The fan of a water-mist cannon hangs on a rim that is screwed to the duct's flared inlet. The inlet's lip is thin spun sheet, and this part backs it up. Radii are from the duct's axis.

- Lip: 2 mm stainless, flat from radius 343 to 374.
- Rim, in front of the lip: 8 mm thick, radius 345 to 374, with twelve M6 × 16 screws on a 722 mm circle, the first at 15°, and two 6 mm dowels on the same circle at 90° and 270°.
- The fan's blades clear the duct's bore by only 4 mm, so the dowels must be true to that bore.
- The fan drive weighs about 40 kg, its centre some 150 mm in front; shocks of 3 g.
- The drive is removed for service.
- Spray and wet air. 30 a year.

The screws carry little. At 3 g the drive's moment is about 180 N m, which puts 4 × 180 / (12 × 0.722) = 83 N on the worst screw. What matters is that the lip stays round and flat and the dowels sit true.

I choose a ring of 6 mm 304, laser-cut and welded behind the lip. It runs from radius 348 to 374. The 5 mm between its inner edge and the end of the lip's bend leave room for the weld. Its thickness gives M6 a full diameter of thread, and a 16 mm screw through rim and lip ends flush.

Welding pulls the thin inlet out of place. The twelve threads and two dowel holes are therefore made afterwards, in a jig that centres in the duct's bore. The dowel holes are reamed to 5.98 mm, so the pins stay in this ring when the drive comes off.

CAD program (CadQuery, mm):

```python
"""Inlet flange."""

import cadquery as cq

RIM_R = 374
RIM_IN = 345
RIM_PCD = 722
DOWEL_PRESS = 5.98
FLANGE_T = 6

result = (
    cq.Workplane("XY")
    .circle(RIM_R)
    .circle(RIM_IN + 3)
    .extrude(-FLANGE_T)
    .cut(cq.Workplane("XY").polarArray(RIM_PCD / 2, 15, 360, 12).circle(6 / 2).extrude(-FLANGE_T))
    .cut(cq.Workplane("XY").polarArray(RIM_PCD / 2, 90, 360, 2).circle(DOWEL_PRESS / 2).extrude(-FLANGE_T))
)
```
